Each side frame of a crane carriage ends in two uprights, 45 mm wide and 142 between centres. A bar is needed across their inner faces to carry the slides of two hold-down beams. Datum is the middle between the uprights, on those faces, at the height of the bar's top, which is 3 above the uprights' ends. The slides stand on the bar 178.5 to either side and 32 inboard; each has a cover 51 wide and 83 long along the bar. An 8 mm switch passes down through the bar at 183.5 to either side, 20 inboard at one end and 44 at the other. Each slide is held from below by two M5, 19 and 45 inboard and 159.5 to either side, and its cover by four M3 round the slide's middle, 73 apart along the bar and 32 across. A light sensor or its reflector is also mounted here: the sensor by two M3 in the top, 28 and 38 inboard and 63 towards the end where the switch is 44 inboard; the reflector by two M3 in the bar's inboard face, 16 below the top, 61 and 103 towards the other end. If a carrier tips, each slide may be pushed up with 190 N. The same piece should serve both frames; 48 a year.

The slides overhang the uprights by 85, so the bar needs depth more than mass. A channel folded from 3 mm aluminium 5052 gives it: a top 65 wide, a skirt 61 deep against the uprights and a 25 lip inboard. Beside the uprights, the push of 190 N bends it with 16 N m, or about 5 MPa.

The top is wide enough for the 51 wide covers. With a length of 460, the covers, which end at 220, stay on the bar. The skirt takes two M5 in each upright, one above the other, so that the bar cannot tip. Between the uprights it is cut back to 25. There, two pushes at once, each 107.5 from the nearer screws, bend the bar with up to 20 N m, or about 21 MPa; 5052-H32 yields at about 190.

The outline and the clearance holes are cut by laser and the sheet is folded; then the M3 holes are drilled and tapped. The switches get 10 mm holes. Every bar has the holes for both the sensor and the reflector, so one drawing covers both frames.

The part in FreeCAD (millimetres):

```python
"""Top bar."""

import FreeCAD as App
import Part
from FreeCAD import Vector

CLEARANCE = {3: 3.4, 4: 4.5, 5: 5.5, 6: 6.6, 8: 9}


def grid(xs, ys, zs):
    return [Vector(x, y, z) for x in xs for y in ys for z in zs]


def either(*sizes):
    return [side * size for size in sizes for side in (-1, 1)]


SIDE_X = 555
SIDE_T = 15
SIDE_OUT = SIDE_X + SIDE_T
UPRIGHT_W = 45
UPRIGHT_Y = 71
BAR_W, BAR_L, BAR_T, BAR_TOP, BAR_SKIRT, BAR_LIP = 65, 460, 3, 1008, 61, 25
BAR_AT = Vector(SIDE_OUT, 0, BAR_TOP)
BAR_SCREWS = grid([SIDE_OUT - BAR_T], either(UPRIGHT_Y), (957, 992))
BEAM_SENSOR_AT = Vector(510, -76, BAR_TOP)
BEAM_BRACKET_SCREWS = [BEAM_SENSOR_AT + p for p in grid((22, 32), [13], [0])]
REFLECTOR_SLOT_Y = 21
REFLECTOR_SLOT = 8
REFLECTOR_AT = Vector(SIDE_OUT - BAR_W, 82, 984)
REFLECTOR_SCREWS = [REFLECTOR_AT + p for p in grid([0], either(REFLECTOR_SLOT_Y), [REFLECTOR_SLOT])]
GUIDE_X = 538
GUIDE_Y = 178.5
SUPPORT_SCREWS = grid(either(13), [-19], [0])
SWITCH_D = 8
GUARD_SWITCH = Vector(12, 5, 0)
COVER_SCREWS = grid(either(16), either(36.5), [0])
BEND_R = BAR_T + 1  # inside radius


def bore(diameter, way, points):
    """Holes through one wall of the bar, entering it at the points and running along way."""
    return [Part.makeCylinder(diameter / 2, BAR_T + 2, p - BAR_AT - way, way) for p in points]


def edges_at(shape, x, z):
    """The edges along y at (x, z)."""
    return [e for e in shape.Edges if all(abs(v.X - x) < 1e-6 and abs(v.Z - z) < 1e-6 for v in e.Vertexes)]


def make_top_bar():
    section = [
        (0, -BAR_SKIRT), (0, 0), (-BAR_W, 0), (-BAR_W, -BAR_LIP),
        (BAR_T - BAR_W, -BAR_LIP), (BAR_T - BAR_W, -BAR_T), (-BAR_T, -BAR_T), (-BAR_T, -BAR_SKIRT),
    ]
    corners = [Vector(x, -BAR_L / 2, z) for x, z in section]
    bar = Part.Face(Part.makePolygon(corners + corners[:1])).extrude(Vector(0, BAR_L, 0))
    bar = bar.makeFillet(BEND_R + BAR_T, edges_at(bar, 0, 0) + edges_at(bar, -BAR_W, 0))
    bar = bar.makeFillet(BEND_R, edges_at(bar, -BAR_T, -BAR_T) + edges_at(bar, BAR_T - BAR_W, -BAR_T))

    width, height = 2 * UPRIGHT_Y - UPRIGHT_W, 2 * (BAR_SKIRT - BAR_LIP)
    window = Part.makeBox(BAR_T + 2, width, height, Vector(-BAR_T - 1, -width / 2, -BAR_SKIRT - height / 2))
    window = window.makeFillet(8, [e for e in window.Edges if abs(e.Length - BAR_T - 2) < 1e-6])

    along, down = Vector(1, 0, 0), Vector(0, 0, -1)
    tools = [window] + bore(CLEARANCE[5], along, BAR_SCREWS)
    for side in (1, -1):
        guide = Vector(GUIDE_X, side * GUIDE_Y, BAR_TOP)
        tools += bore(SWITCH_D + 2, down, [guide + GUARD_SWITCH * side])
        tools += bore(CLEARANCE[5], down, [guide + p * side for p in SUPPORT_SCREWS])
        tools += bore(3, down, [guide + p * side for p in COVER_SCREWS])
    tools += bore(3, down, BEAM_BRACKET_SCREWS)
    tools += bore(3, along, REFLECTOR_SCREWS)
    return bar.cut(tools).removeSplitter()


result = make_top_bar()
Part.show(result)
```
